Axle for a free-running plastic track wheel, fixed at one end only.

From the outer face of a 0.5 mm steel washer, going outward:
- the wheel's hub, 7.3 mm long with a 5.2 mm bore;
- the track's middle at 4.2 mm, where a hard landing puts 18 N across the axle;
- the track's outer edge at 11.5 mm, which nothing may pass. The wheel leaves a recess of 12 mm radius outside its hub.

Going inward: the washer (3.2 mm bore), a plastic wall 1.6 mm thick with a 3.2 mm hole, then a captive M3 nut 2.4 mm thick.

The wheel must stay free however hard the axle is tightened, and come off from outside with a hand tool. Indoor use, some dust, no lubrication. 1,000 a year.

Tightening must not pinch the wheel, which calls for a shoulder that seats on the washer. The shoulder is 5 mm across and 7.6 mm long: 0.2 mm of play in the bore and 0.3 mm endways.

It is turned from 11SMnPb30 bar, which cuts cleanly at this size, then zinc plated. The M3 thread reaches 5 mm in. Washer, wall and nut take 4.5 mm, so the nut is filled. A relief 2.3 mm across and 1.5 mm long behind the thread lets the shoulder seat fully. Even if that neck took all the bending, 18 N × 5.7 mm / 1.19 mm³ is 86 MPa, low for this steel.

The head, 7 mm across and 2.5 mm high, keeps the hub on and ends 10.1 mm out, inside the track's edge. A broached socket takes a 3 mm hexagon key; a drilled pilot below it makes room for the broach's chips.

The part in build123d (millimetres):

```python
"""Idler bolt."""

import math
from build123d import *

LEAD_IN = 0.4
AXLE_D = 5
AXLE_L = 7.6
BOLT_HEAD_D, BOLT_HEAD_H, BOLT_THREAD_L, BOLT_KEY, BOLT_KEY_DEPTH = 7, 2.5, 5, 3.05, 2
BOLT_PILOT_D, BOLT_PILOT_DEPTH = 3.1, 2.4
RELIEF_D, RELIEF_L = 2.3, 1.5  # behind the M3 thread
LOW = (Align.CENTER, Align.CENTER, Align.MIN)


def level(z):
    return Plane.XY.offset(z)


def outline(points, mode=Mode.ADD):
    """A polygon of a sketch, whichever way round its corners are listed."""
    area = sum(a[0] * b[1] - b[0] * a[1] for a, b in zip(points, [*points[1:], points[0]]))
    Polygon(*(points if area > 0 else points[::-1]), align=None, mode=mode)


def turned(points):
    """The (r, z) section of a round piece."""
    with BuildSketch(Plane.XZ) as section:
        outline(points)
    return section.sketch


def hexagon(flats, rotation=0, mode=Mode.ADD):
    RegularPolygon(flats / 2, 6, major_radius=False, rotation=rotation, mode=mode)


def shoulder_profile(head_d, head_h, d, length, thread_l, crown=(LEAD_IN, LEAD_IN), thrust=None):
    """(r, z) of an M3 shoulder screw from its tip up; z = 0 is the shoulder's seat. crown: the head's bevel. thrust: diameter and height of a step under it."""
    under = length + (thrust[1] if thrust else 0)
    step = [(thrust[0] / 2, length), (thrust[0] / 2, under)] if thrust else []
    return [(0, -thread_l), (1.1, -thread_l), (1.5, -thread_l + 0.4), (1.5, 0), (d / 2 - 0.2, 0), (d / 2, 0.2), (d / 2, length), *step, (head_d / 2, under),
            (head_d / 2, under + head_h - crown[1]), (head_d / 2 - crown[0], under + head_h), (0, under + head_h)]


with BuildPart() as bolt:
    revolve(turned(shoulder_profile(BOLT_HEAD_D, BOLT_HEAD_H, AXLE_D, AXLE_L, BOLT_THREAD_L)))
    with Locations((0, 0, -RELIEF_L)):
        Cylinder(1.5, RELIEF_L, align=LOW, mode=Mode.SUBTRACT)
        Cylinder(RELIEF_D / 2, RELIEF_L, align=LOW)
    # socket for a 3 mm hexagon key
    with BuildSketch(level(AXLE_L + BOLT_HEAD_H)):
        hexagon(BOLT_KEY)
    extrude(amount=-BOLT_KEY_DEPTH, mode=Mode.SUBTRACT)
    top, r = AXLE_L + BOLT_HEAD_H, BOLT_PILOT_D / 2
    revolve(turned([(0, top), (r, top), (r, top - BOLT_PILOT_DEPTH), (0, top - BOLT_PILOT_DEPTH - r * math.tan(math.radians(20)))]), mode=Mode.SUBTRACT)

result = bolt.part
```
